A coil spring above the contact leaf of an outdoor switch needs a fixed abutment, and the leaf's upright cable tail needs a stiff backing. From the axis of an M10 bolt, at the level of the leaf's top face where the abutment is clamped, the coil (19 mm bore, 24 mm outside) stands 88 mm ahead and pushes up at that level with as much as 180 N; the leaf is 40 mm wide, moves below, and has a 5.5 mm keying hole 12.5 mm ahead. The tail's front face is 23.5 mm behind the bolt and 42.8 mm high, 40 mm wide at its foot and narrowing to 26 mm between 6.8 and 20.8 mm up, and a clamp bolt with a 10.4 mm square neck passes through it at 28.3 mm; build 30,000 a year for 30 years of weather.

The spring's 180 N acts about 80 mm beyond the bolt head, which makes 14.4 N m. A flat steel plate 49 mm wide and 2.5 mm thick would see about 280 MPa and bend for good. Turning both sides down to a depth of 12 mm brings this to about 80 MPa. The sides hang 2 mm clear of the leaf and shelter it.

S235 is enough, since the part carries no planned current. It's pierced and bent in a progressive die, then galvanised. At the rear a 26 mm tab bends up in front of the leaf's tail, with an 11.2 mm square hole that stops the clamp bolt turning.

A 3 mm deep dimple, 16 mm across at its root, enters the coil's bore and centres it. A half-sheared peg, 5 mm across and 1.2 mm high, drops into the leaf's hole so the two can't slew apart.

The part in CadQuery (millimetres):

```python
"""Hood. The bolt's axis is x = y = 0, +x is ahead, and the leaf's top face is at z = 7.2."""

import cadquery as cq

BOLT_X, BLADE_X = 51, 139
BOLT_HOLE = 11
SQUARE_HOLE = 11.2
PEG_D = 5
SPRING_X = BLADE_X - BOLT_X
BAR_T = 5
LEAF_W = 40
LEAF_T = 2.2
HOOD_T, HOOD_R, HOOD_DEPTH, HOOD_REAR, HOOD_FRONT, HOOD_NOSE_R = 2.5, 2, 12, -17, 110, 6
HOOD_W = LEAF_W + 2 * (HOOD_T + HOOD_R)
DIMPLE_D, DIMPLE_H, KEY_X, KEY_H = 10, 3, 12.5, 1.2
TAB_W, TAB_X, TAB_TOP, TOP_CLAMP, EDGE_R = 26, -21, 50, 35.5, 3
HOOD_TOP = BAR_T + LEAF_T + HOOD_T

under = HOOD_TOP - HOOD_T


def channel(width, height, radius):
    """Block along the hood with its two long top edges rounded."""
    return (
        cq.Workplane("XY", origin=(HOOD_REAR, 0, HOOD_TOP - HOOD_DEPTH))
        .box(HOOD_FRONT - HOOD_REAR, width, height, centered=(False, True, False))
        .edges("|X and >Z")
        .fillet(radius)
    )


def pressing(z):
    """Dimple and peg, with their wide ends at height z."""
    # Dimple that centres the spring
    dimple = cq.Solid.makeCone(
        DIMPLE_D / 2, DIMPLE_D / 2 + DIMPLE_H, DIMPLE_H, pnt=cq.Vector(SPRING_X, 0, z - DIMPLE_H)
    )
    # Half-sheared peg that keys the leaf
    peg = cq.Workplane("XY", origin=(KEY_X, 0, z - KEY_H)).circle(PEG_D / 2).extrude(KEY_H)
    return peg.union(cq.Workplane(obj=dimple))


hood = (
    channel(HOOD_W, HOOD_DEPTH, HOOD_R + HOOD_T)
    .cut(channel(HOOD_W - 2 * HOOD_T, HOOD_DEPTH - HOOD_T, HOOD_R))
    .edges("|Y and <Z and >X")
    .fillet(HOOD_NOSE_R)
    .edges("|Y and <Z and <X")
    .fillet(EDGE_R)
)

tab = (
    cq.Workplane("XZ")
    .polyline([
        (TAB_X - HOOD_T, TAB_TOP),
        (TAB_X - HOOD_T, under),
        (HOOD_FRONT, under),
        (HOOD_FRONT, HOOD_TOP),
        (TAB_X, HOOD_TOP),
        (TAB_X, TAB_TOP),
    ])
    .close()
    .extrude(TAB_W / 2, both=True)
    .edges("|Y and <X and <Z")
    .fillet(HOOD_R + HOOD_T)
    .edges(cq.selectors.NearestToPointSelector((TAB_X, 0, HOOD_TOP)))
    .fillet(HOOD_R)
    .edges("|X and >Z")
    .fillet(EDGE_R)
)

bolt_hole = cq.Workplane("XY").circle(BOLT_HOLE / 2).extrude(HOOD_TOP)
square_hole = cq.Workplane("XY", origin=(TAB_X - HOOD_T / 2, 0, TOP_CLAMP)).box(
    2 * HOOD_T, SQUARE_HOLE, SQUARE_HOLE
)

result = (
    hood.union(tab)
    .union(pressing(under))
    .cut(pressing(HOOD_TOP))
    .cut(bolt_hole)
    .cut(square_hole)
)
```
